Design the upper cross bar in the rear wall of a laser cutter's cabin. It spans 2,906 mm between the side walls, over the slot where pallets pass. A cleat welded on top of it at each end is bolted to the side wall's post. Measured from its middle, the rear wall's sheets are screwed to its back with M5 at 400, 574 and 700 to each side, all on one level. Two air cylinders hang from brackets welded to its front at 700 to each side. They lift a light shutter and can pull down with 245 N each if it jams. The bar should not sag more than 3 mm then, or the shutter's guides will bind. Yearly need: 120.

The jam load decides the section. With 245 N at 753 mm from each end, the bending moment is 184 N m. A 60 x 60 x 5 hollow section, with its rounded corners, carries that at 11 MPa and sags 1.7 mm, plus 0.7 under its own weight.

A square tube also gives the flat back that the sheets need and a flat front for the welded brackets. It is plain S235, sawn to 2,906 mm and painted.

The six sheet screws go into M5 threads along the middle of the rear wall, where 5 mm gives six turns. They are drilled in a jig, because sheets from both sides of each seam must find them. The front wall stays undrilled, since the brackets are welded on.

The part in build123d (millimetres):

```python
"""Transom. x = 0 is its left end seen from the front, so its middle is at x = 1453; its back looks toward +y."""

from build123d import *

HALF = 1675
HEIGHT = 2200
SKIN = 2
REAR_SCREW_X = (400, 700)
REAR_SEAM_X = 560
TRANSOM_Z = (1030, 1510)
SEAM_COVER = (60, 14)  # width, and its screws' distance from the rear wall's seam
SILL = (220, 60, 5)
POST, RIB = (60, 60, 5), (80, 60, 5)
FRAME_X = HALF - SKIN
FRAME_Z1 = HEIGHT - SKIN
RAIL_INNER_X = FRAME_X - SILL[0]
FRONT = (0, -1, 0)
CUT = Mode.SUBTRACT
SIDES = (1, -1)


def facing(point, way):
    """The place at point whose +z looks along way."""
    return Location(Plane(point, z_dir=way))


def rods(d, points, way, length, mode=Mode.ADD):
    if points:
        with Locations(*[facing(p, way) for p in points]):
            Cylinder(d / 2, length, align=(Align.CENTER, Align.CENTER, Align.MIN), mode=mode)


def holes(d, points, way, depth):
    rods(d, points, way, depth, CUT)


def grid(firsts, seconds):
    return [(a, b) for a in firsts for b in seconds]


def hollow(section, length, along):
    """A length of hollow section from the origin along "x", "y" or "z"."""
    w, h, wall = section
    with BuildPart() as tube:
        with BuildSketch({"x": Plane.YZ, "y": Plane.XZ, "z": Plane.XY}[along]):
            RectangleRounded(w, h, 2 * wall)
            RectangleRounded(w - 2 * wall, h - 2 * wall, wall, mode=CUT)
        extrude(amount=-length if along == "y" else length)
    return tube.part


SEAM_SCREWS = grid([REAR_SEAM_X + SEAM_COVER[1]], (*TRANSOM_Z, FRAME_Z1 - RIB[1] / 2))
REAR_HOLES_X = [s * x for s in SIDES for x in (*REAR_SCREW_X, SEAM_SCREWS[0][0])]

with BuildPart() as transom:
    add(hollow(POST, 2 * RAIL_INNER_X, "x"))
    holes(5, [(x + RAIL_INNER_X, POST[0] / 2, 0) for x in REAR_HOLES_X], FRONT, POST[2])

result = transom.part
```
